Design the guide that parts two belts at each end of a carriage neck running in a slotted tube. Heights are from the tube's base; y is from the carriage's centre.

- The neck is 2.8 mm thick and ends at y = 26. The slot is 5 mm wide from height 33.2 to 35. Metal must never touch metal there, even under side load.
- Above: a 16 mm steel band slopes from 47.2 at y = 0 down to 36.7 at y = 54. It must be held up.
- Below: a sealing belt with 3.7 mm between its ribs must be held down; its web is about 6 mm above the bore axis (height 20) here.
- To hold on to: a ring of 16.6 mm bore on that axis, ending at y = 26, and a ledge at height 40.5 with a 2.5 mm hole at y = 14.5. The channel above is 17.6 mm wide.

It rubs at up to 1 m/s in light grease. 20,000 a year, fitted without tools.

One piece can do all the guiding if it is moulded, and acetal slides well on both steel and anodised aluminium. The mould needs three slides.

The arms in the slot are 4.7 mm wide, so they touch its flanks after 0.15 mm, while the neck has 1.1 mm. They run back 6 mm along both sides of the neck as cheeks about 0.9 mm thick. A side load therefore squeezes plastic between neck and slot and doesn't bend it.

The saddle on top is 11 mm wide and follows the band's slope. A finger 2.6 mm wide reaches down between the belt's ribs.

To fit it, I slide it over the end of the neck. A hook goes 3 mm into the ring, and a springy tail 1.2 mm thick drops a bevelled peg into the hole in the ledge. The belt's drag rocks the tail down onto the ledge, which keeps the peg in.

The part in CadQuery (millimetres):

```python
"""Belt separator. A saddle that lifts the band, side arms in the slot and a finger that holds the belt down.

The arms' cheeks lie between the yoke's neck and the slot's flanks, and pass side loads straight from one to the other.
Hook and saddle straddle the yoke's neck. The belt's drag rocks the tail onto the step, and so keeps its peg in the hole."""

import math
import cadquery as cq

BORE, STROKE = 25, 200
BORE_R = BORE / 2
AXIS_Z = 20  # bore axis above the mounting face
TUBE_L = STROKE + 160
TUBE_END = TUBE_L / 2
TRACK_Z = 37
BELT_WEB_Z = 14.4
BELT_DIP, BELT_BEND_R, BELT_SLOPE, BELT_LEAVES_Y = 10, 40, 18, 60
BAND_SEAT = 0.3
BAND_Z = TRACK_Z - BAND_SEAT
BAND_RISE, BAND_LEAVES_Y = 10.5, 54
BAND_BEND_R = (BAND_LEAVES_Y**2 + BAND_RISE**2) / (4 * BAND_RISE)
SPIGOT_L = 8
SLIDER_TOP = 54
CHANNEL_Z = 45
STEP_Z = 40.5
BRIDGE_Z = 37.6
NECK_W = 2.8
RING_BORE = 16.6
RING_END = 26
SADDLE_W, SADDLE_Y, SADDLE_Z = 11, (20, 33), 38.5  # belt separator
ARM_W, ARM_L, ARM_Z, FINGER_W = 4.7, 3.5, 33.4, 2.6
CHEEK_L, CHEEK_TOP, CHEEK_PLAY, CHEEK_LEAD, CHEEK_DRAFT = 6, BRIDGE_Z - 1, 0.05, 0.3, 0.5  # the arms run on along both sides of the neck
HOOK_W, HOOK_L, HOOK_H, HOOK_Z = 2, 3, 1.8, AXIS_Z + RING_BORE / 2 - 0.2  # reaches into the yoke's ring
TAIL_W, TAIL_T, TAIL_Y = 6, 1.2, 12.5  # springs the peg into its hole
PEG_D, PEG_L, PEG_Y, PEG_PLAY = 2.5, 0.7, 14.5, 0.1
NOSE_Y = TUBE_END - SPIGOT_L - STROKE / 2 - 0.5


def rounded(width, start, end, z):
    """A rectangle with rounded corners at the level z, from y = start to end."""
    sketch = cq.Sketch().rect(width, end - start).vertices().fillet(0.5)
    return cq.Workplane("XY", origin=(0, (start + end) / 2, z)).placeSketch(sketch)


def belt_line(lift, end):
    """The crown of the belt's underside, moved square to itself by lift, in (y, z from the bore axis) from y = 0 to end."""
    sin, cos = math.sin(math.radians(BELT_SLOPE)), math.cos(math.radians(BELT_SLOPE))
    straight = (BELT_DIP - 2 * BELT_BEND_R * (1 - cos)) / sin
    low_y, low_z = BELT_LEAVES_Y - 2 * BELT_BEND_R * sin - straight * cos, BORE_R - BELT_DIP
    inner, outer = BELT_BEND_R - lift, BELT_BEND_R + lift
    leaves_low = (low_y + inner * sin, low_z + BELT_BEND_R - inner * cos)
    meets_high = (BELT_LEAVES_Y - outer * sin, BORE_R - BELT_BEND_R + outer * cos)
    return (
        cq.Workplane("YZ", origin=(0, 0, AXIS_Z))
        .moveTo(0, low_z + lift)
        .lineTo(low_y, low_z + lift)
        .radiusArc(leaves_low, -inner)
        .lineTo(*meets_high)
        .radiusArc((BELT_LEAVES_Y, BORE_R + lift), outer)
        .lineTo(end, BORE_R + lift)
    )


def band_line(lift, end):
    """The band's underside, moved square to itself by lift, in (y, z) from y = 0 to end."""
    sin = BAND_LEAVES_Y / 2 / BAND_BEND_R
    turn = (BAND_LEAVES_Y / 2 + lift * sin, BAND_Z + BAND_RISE / 2 + lift * math.sqrt(1 - sin**2))
    return (
        cq.Workplane("YZ")
        .moveTo(0, BAND_Z + BAND_RISE + lift)
        .radiusArc(turn, BAND_BEND_R + lift)
        .radiusArc((BAND_LEAVES_Y, BAND_Z + lift), lift - BAND_BEND_R)
        .lineTo(end, BAND_Z + lift)
    )


def neck_room():
    """The gap between the separator's cheeks, seen from above, with its lead-in."""
    root, tip = NECK_W / 2 + CHEEK_PLAY, RING_END - CHEEK_L
    mouth = root + (CHEEK_L - CHEEK_LEAD) * math.tan(math.radians(CHEEK_DRAFT))
    half = [(root + CHEEK_LEAD, tip), (mouth, tip + CHEEK_LEAD), (root, RING_END)]
    other_half = [(-x, y) for x, y in reversed(half)]
    return cq.Workplane("XY", origin=(0, 0, ARM_Z)).polyline(half + other_half).close()


# saddle
separator = rounded(SADDLE_W, *SADDLE_Y, STEP_Z).extrude(CHANNEL_Z - STEP_Z, taper=1)
separator = separator.union(rounded(SADDLE_W, RING_END, SADDLE_Y[1], STEP_Z).extrude(SADDLE_Z - STEP_Z))
band = band_line(-0.05, NOSE_Y).lineTo(NOSE_Y, SLIDER_TOP).lineTo(0, SLIDER_TOP).close().extrude(SADDLE_W, both=True)
separator = separator.cut(band)

# arms with their cheeks
separator = separator.union(rounded(ARM_W, RING_END, RING_END + ARM_L, SADDLE_Z).extrude(ARM_Z - SADDLE_Z))
cheeks = (
    cq.Workplane("XY", origin=(0, RING_END + (ARM_L / 2 - CHEEK_L) / 2, ARM_Z))
    .rect(ARM_W, CHEEK_L + ARM_L / 2)
    .extrude(CHEEK_TOP - ARM_Z)
    .cut(neck_room().extrude(CHEEK_TOP - ARM_Z))
)
separator = separator.union(cheeks)

# finger, cut off along the belt
finger = rounded(FINGER_W, RING_END + 0.1, RING_END + ARM_L - 0.1, ARM_Z).extrude(AXIS_Z + 4 - ARM_Z, taper=0.6)
belt = belt_line(BELT_WEB_Z - BORE_R + 0.05, NOSE_Y).lineTo(NOSE_Y, 0).lineTo(0, 0).close().extrude(ARM_W, both=True)
separator = separator.union(finger).cut(belt)

# hook
root, tip = RING_END + 0.3, RING_END - HOOK_L
hook = [(root, HOOK_Z), (tip + 0.8, HOOK_Z), (tip, HOOK_Z - 0.4), (tip, HOOK_Z - HOOK_H + 0.6), (root, HOOK_Z - HOOK_H)]
separator = separator.union(cq.Workplane("YZ").polyline(hook).close().extrude(HOOK_W / 2, both=True))

# tail with its peg
separator = separator.union(rounded(TAIL_W, TAIL_Y, SADDLE_Y[0] + 1, STEP_Z).extrude(TAIL_T))
peg = cq.Workplane("XY", origin=(0, PEG_Y, STEP_Z - PEG_L)).circle((PEG_D - PEG_PLAY) / 2).extrude(PEG_L)
lead_in = [(PEG_Y - PEG_D / 2, STEP_Z), (PEG_Y - PEG_D / 2, STEP_Z - PEG_L), (PEG_Y, STEP_Z - PEG_L)]
peg = peg.cut(cq.Workplane("YZ").polyline(lead_in).close().extrude(PEG_D, both=True))
separator = separator.union(peg)

result = separator
```
